The upper bed of our car carrier swings down at the tail until its lip lies just over the lower bed. Its side rails are too deep to run out to the lip, so each needs an end piece. Datum is the rail's lower rear corner, x to the rear.

The rail is aluminium, 285 mm high, with a 10 mm web that your piece continues. Against its inner face are welded the last plank, x = 3 to 220, z = 50 to 100, and a 12 mm end plate, x = 220 to 420, its top at z = 100. Lowered, the bed slopes 12.8 degrees down to the rear, measured from the deck below, and its lip stops 11 mm above that deck. Nothing may touch that deck, and nothing may stand above the end plate's last 150 mm.

Ribs further in carry the car wheels; allow 1 kN down at the tip. 120 a year, outdoors.

The piece has to fade from a 285 mm rail to a 12 mm lip within 420 mm. I cut it by laser from 10 mm 6061-T6, so that it butts on the rail's web in the same plane and welds to plank and end plate.

The underside rises in one straight line from the rail's lower corner to the end plate's underside, 88 mm up. That is 11.8 degrees, so with the bed down at 12.8 it lies almost parallel to the deck below and the lip stays the lowest point. At the plank's rear edge the line is at 46 mm, just below the plank's underside at 50, so the plank's whole end is still covered.

The top keeps the full height for 60 mm, then slopes down to deck level at 245 mm and stays there, which leaves the lip flat for tyres. With 1 kN at the tip the worst bending is about 60 MPa, near x = 360, where the horn is some 25 mm deep.

CAD program (FreeCAD, mm):

```python
"""Tail horn. Ends a side rail, cut away underneath so that the lip comes down close over the lower bed, without touching it.

x runs back from the trailer's nose and z up from the road; the rail's lower rear corner is at x = 13930, z = 2960.
"""

import FreeCAD as App
import Part
from FreeCAD import Vector

END_T = 12
UPPER_Z = 3060
SIDE_WEB = 10
SIDE_Z = 2960
SIDE_H = 285
REAR_BED = (4525, 14350)
REAR_SIDE = (4540, 10500, 13930)

x, tip, top = REAR_SIDE[2], REAR_BED[1], SIDE_Z + SIDE_H

# An upright plate, centred on y = 0.
outline = [(x, SIDE_Z), (tip, UPPER_Z - END_T), (tip, UPPER_Z), (tip - 175, UPPER_Z), (x + 60, top), (x, top)]
points = [Vector(px, -SIDE_WEB / 2, pz) for px, pz in outline]
plate = Part.Face(Part.makePolygon(points + points[:1])).extrude(Vector(0, SIDE_WEB, 0))

corner = Vector(x + 60, 0, top)
edge = min(plate.Edges, key=lambda e: e.CenterOfMass.distanceToPoint(corner))
result = plate.makeFillet(10, [edge])

Part.show(result)
```
